Two handle brackets are screwed to the left side of a freezer door, whose skin is 0.6 mm steel with poured foam behind it. The screws need something to hold in. Design that part; it goes inside the skin before foaming.

Four M4 screws come through the skin and reach 5.4 mm past its inner face. Heights are from the middle of the handle, depths from the door's front face:
- 136.3 mm up, 13 mm back
- 113.7 mm up, 29 mm back
- 113.7 mm down, 13 mm back
- 136.3 mm down, 29 mm back

The skin's side is flat from 6 to 42 mm back. The room inside it is about 8 mm deep, as the gasket groove comes next, and ends 146 mm above the middle.

When someone pulls the locked door with 100 N, the handle's levers add 350 N, so the brackets are dragged forward with 450 N in all, at pivots 10 mm in from the door's side. The screws must also come out and go back in for repairs. 2,000 a year.

An M4 thread has a pitch of 0.7 mm, so the 0.6 mm skin can't hold even one turn. A 5 mm steel strip behind it gives 5 mm of thread, 1.25 times the screw's diameter, and fits the 8 mm of room.

The load is modest: 450 N over four screws is about 113 N each across the screw. The tipping moment is 450 × 10 = 4.5 N·m over both brackets. Mild steel S235 is ample, and steel threads bear repeated screwing.

I use one strip of 288 × 30 mm for both brackets, not two small plates. All four threads then keep their places while the foam rises, and the foam gets a larger face to bond to. The strip ends 2 mm below the limit at the top.

The threads go right through the strip, so the rising foam would fill them from the back, and it could also push a loose strip out of place. So before foaming, line the strip up with screws through the skin, tape its edges to the skin all round and take the screws out again. Then stick a soft pad of closed-cell rubber, 8 mm across and 2 mm thick, over the back of each thread. It keeps the foam out, leaves room for the last 0.4 mm of the screw, and with the strip takes up 7 of the 8 mm.

It is laser-cut flat, with 2 mm corner radii, and then tapped. It needs no bend. An 8 µm zinc coat protects it.

The part in build123d (millimetres):

```python
"""Handle plate. Tapped strip inside the door's edge

x = 0 is the middle of the door's width, y = -60 its front face (y grows toward the back), and z = 622 the middle of the handle.
"""

from math import radians, tan
from build123d import *

SKIN = 0.6
DOOR_HALF = 297
PLATE_T = 5
BAR_Z = 622
BRACKET_PITCH = 250
BRACKET_SCREWS = [(-47, 11.3), (-31, -11.3)]
X, Y, Z = Vector(1, 0, 0), Vector(0, 1, 0), Vector(0, 0, 1)
CUT = Mode.SUBTRACT
BRACKET_ZS = (BAR_Z + BRACKET_PITCH / 2, BAR_Z - BRACKET_PITCH / 2)


def span(half, middle=0):
    return middle - half, middle + half


def facing(at, way):
    """A place whose z axis points the given way."""
    return Plane(at, x_dir=Y if abs(way.X) > 0.5 else X, z_dir=way).location


def block(x, y, z, along="z", r=0, taper=0, mode=Mode.ADD):
    """A rectangle, extruded from the first limit of one axis to the second."""
    k = "xyz".index(along)
    (start, end), u, v = ((x, y, z) * 2)[k:k + 3]
    n, a, b = ((X, Y, Z) * 2)[k:k + 3]
    plane = Plane(n * start + a * sum(u) / 2 + b * sum(v) / 2, x_dir=a, z_dir=n * (end - start))
    with BuildPart() as pad:
        with BuildSketch(plane):
            size = abs(u[1] - u[0]), abs(v[1] - v[0])
            RectangleRounded(*size, r) if r else Rectangle(*size)
        extrude(amount=abs(end - start))
        if taper:
            draft(pad.faces().filter_by(plane, reverse=True), plane, taper)
    add(pad.part, mode=mode)


def rods(places, way, d, length, taper=0, mode=Mode.ADD):
    seat = (Align.CENTER, Align.CENTER, Align.MIN)
    with Locations([facing(at, way) for at in places]):
        if taper:
            Cone(d / 2, d / 2 - length * tan(radians(taper)), length, align=seat, mode=mode)
        else:
            Cylinder(d / 2, length, align=seat, mode=mode)


def holes(places, way, d, length, taper=0):
    rods(places, way, d, length, taper, CUT)


DOOR_IN = DOOR_HALF - SKIN
HANDLE_HOLES = [(y, z + dz) for z in BRACKET_ZS for y, dz in BRACKET_SCREWS]

with BuildPart() as plate:
    block((-DOOR_IN, PLATE_T - DOOR_IN), (-54, -24), span(BRACKET_PITCH / 2 + 19, BAR_Z), "x", 2)
    holes([(-DOOR_IN, y, z) for y, z in HANDLE_HOLES], X, 4, PLATE_T)  # M4; a pad covers the back of each before foaming

result = plate.part
```
